This vessel holds 10 litres of pesticide under a spraying drone and carries the battery, pump and radar. Datum: its centre, 292 mm above the ground; x across, y to the rear, z up.

- Hangs from four M6 bolts at x ±131, y ±32, under hangers at z = 62. The load is about 1.6 kN in a hard landing.
- Battery tray on top at z = 76: M4 screws at x ±80, y −120 and 90. A latch works under the middle of the tray's front edge.
- Radar bracket at z = 62: M4 at x ±20, y −156.
- Pump below at z = −68: M4 at x ±35, y −19 and 43.
- Filler neck, 70 mm bore, welded on at y = 202, z = 76.
- Outlet boss, 14 mm bore, welded on at x = 24, y = −74, z = −68.
- The legs leave 355 mm of width at z = 0 and 315 mm at the top.
- 1,000 a year, with a modest tool budget.

Pesticides and a welded neck and outlet point to HDPE. At 1,000 a year I rotomould it, because the tool is cheap and makes a closed hollow body with a 2.5 mm wall.

The belly is widest at its waist, where the mould parts, and narrows to a small floor, so the last liquid gathers near the outlet. Two raised rails carry the battery tray and leave room for the latch between them. The filler rises behind the battery.

Each hanging bolt passes through a tube moulded right through the tank, with a pocket below for its head. The tube's bore, 11.2 mm at its narrowest, leaves room for a metal sleeve, so bolt tension need not squeeze the plastic.

The M4 threads are inserts in blind pockets, so no screw can open a leak. Only filler and outlet are cut after moulding.

The model, in build123d:

```python
"""Tank."""

import functools
from collections import namedtuple
from build123d import *

TANK_WALL = 2.5
TANK_R = 10
TANK_BLEND = 6.5
TANK_RINGS = {52: [(140, 91), (50, 163)], 0: [(150, 90), (55, 166)], -58: [(62, 84), (37, 104)]}
TANK_TOP, TANK_BOTTOM = max(TANK_RINGS) + TANK_R, min(TANK_RINGS) - TANK_R
FILLER_HULL = [(49, 152, 66), (49, 251, 66), (52, 110, 0), (52, 254, 0), (30, 100, -40), (30, 150, -40)]
RAIL_HULL = [(64, -144, 66), (88, -130, 66), (64, 112, 66), (88, 112, 66), (40, -152, 40), (64, -152, 40), (99, -124, 40), (40, 124, 40), (99, 122, 40)]
RAIL_TOP = 66 + TANK_R
NECK_Y = 202
NECK_MOUTH = 70
OUTLET_AT = (24, -74)
OUTLET_BORE = 14
TANK_BOLTS, TANK_BOLT_SEAT = [(x, y) for x in (-131, 131) for y in (-32, 32)], 33
TANK_SLEEVE = (10, 7, TANK_TOP - TANK_BOLT_SEAT)  # takes the bolt's preload off the polyethylene
TRAY_INSERTS = [(x, y) for x in (-80, 80) for y in (-120, 90)]
PUMP_Y = 12
PUMP_INSERTS = [(x, PUMP_Y + y) for x in (-35, 35) for y in (-31, 31)]
BRACKET_INSERTS = [(-20, -156), (20, -156)]
UP = (0, 0, 1)
DOWN = (0, 0, -1)
CUT = Mode.SUBTRACT
Hole = namedtuple("Hole", "at along d depth tap tap_depth", defaults=(0, 0))


def quartered(points):
    """A whole outline from its quarter at +x, +y."""
    half = points + [(-x, y) for x, y in reversed(points)]
    return half + [(-x, -y) for x, y in half]


def outline(points, r=0, grow=0):
    """A polygon with corners of radius r, moved outward by grow."""
    turn = sum(a[0] * b[1] - a[1] * b[0] for a, b in zip(points, points[1:] + points[:1]))
    with BuildSketch() as sketch:
        Polygon(*(points if turn > 0 else points[::-1]), align=None)
        if grow:
            offset(amount=grow, kind=Kind.INTERSECTION)
        if r:
            fillet(sketch.vertices(), r)
    return sketch.sketch


def turned(profile, at=(0, 0, 0), along=UP, mode=Mode.ADD):
    """Revolves points (radius, height) about an axis; a third number rounds that corner."""
    with BuildSketch(mode=Mode.PRIVATE) as section:
        add(outline([corner[:2] for corner in profile]))
        for x, y, r in (corner for corner in profile if any(corner[2:])):
            fillet(section.vertices().sort_by_distance((x, y))[0], r)
    revolve(Plane(at, z_dir=along) * (Plane.XZ * section.sketch), Axis(at, along), mode=mode)


def drill(holes):
    for h in holes:
        thread = [(h.tap / 2, 0), (h.tap / 2, h.tap_depth), (h.d / 2, h.tap_depth)] if h.tap else [(h.d / 2, 0)]
        turned([(0, 0), *thread, (h.d / 2, h.depth), (0, h.depth + 0.3 * h.d)], h.at, h.along, mode=CUT)


def swollen(points, r):
    with BuildPart() as part:
        ConvexPolyhedron(points)
        offset(amount=r, kind=Kind.ARC)
    return part.part


TANK_INSERTS = [
    *(((x, y, RAIL_TOP), DOWN) for x, y in TRAY_INSERTS),
    *(((x, y, TANK_TOP), DOWN) for x, y in BRACKET_INSERTS),
    *(((x, y, TANK_BOTTOM), UP) for x, y in PUMP_INSERTS),
]
TANK_HOLES = [Hole((0, NECK_Y, RAIL_TOP), DOWN, NECK_MOUTH, 6), Hole((*OUTLET_AT, TANK_BOTTOM), UP, OUTLET_BORE, 6)]


def tank_hull(inset):
    """The belly, with the filler and the two rails for the battery blended in."""
    filler = [(side * x, y, z) for x, y, z in FILLER_HULL for side in (1, -1)]
    rails = [[(side * x, y, z) for x, y, z in RAIL_HULL] for side in (1, -1)]
    with BuildPart() as part:
        add(swollen([(x, y, z) for z, quarter in TANK_RINGS.items() for x, y in quartered(quarter)], TANK_R - inset))
        for points in (filler, *rails):
            add(swollen(points, TANK_R - inset))
            fillet(part.edges(Select.NEW), 1.5 + inset)
    return part.part


@functools.cache
def tank_form(inset):
    """The tank as a solid, inset from its skin."""
    edge, cove, bore = 1 + inset / 4, 1 + inset, TANK_SLEEVE[0] / 2 + 0.6
    with BuildPart() as part:
        add(tank_hull(inset))
        for x, y in TANK_BOLTS:  # a tube through the tank for each bolt, over a pocket for its head
            seat, top = TANK_BOLT_SEAT + inset, TANK_TOP - inset
            turned([(0, -60), (13 + inset, -60), (11 + inset, seat, cove), (bore + inset, seat, edge), (bore + 0.6 + inset, top, edge), (11, top), (11, top + 6), (0, top + 6)], (x, y, 0), mode=CUT)
            fillet(part.edges(Select.LAST).filter_by(lambda rim: rim.bounding_box().max.Z < 0), TANK_BLEND - inset)
        for at, way in TANK_INSERTS:  # blind pockets for M4 inserts
            r = 2.5 + inset
            turned([(0, -6), (r + 2.2, -6), (r + 2.2, inset), (r, inset, 0.6 * inset), (r, 9 + inset, cove), (0, 9 + inset)], at, way, CUT)
    return part.part


with BuildPart() as part:
    add(tank_form(0))
    drill(TANK_HOLES)
    add(tank_form(TANK_WALL), mode=CUT)

result = part.part
```
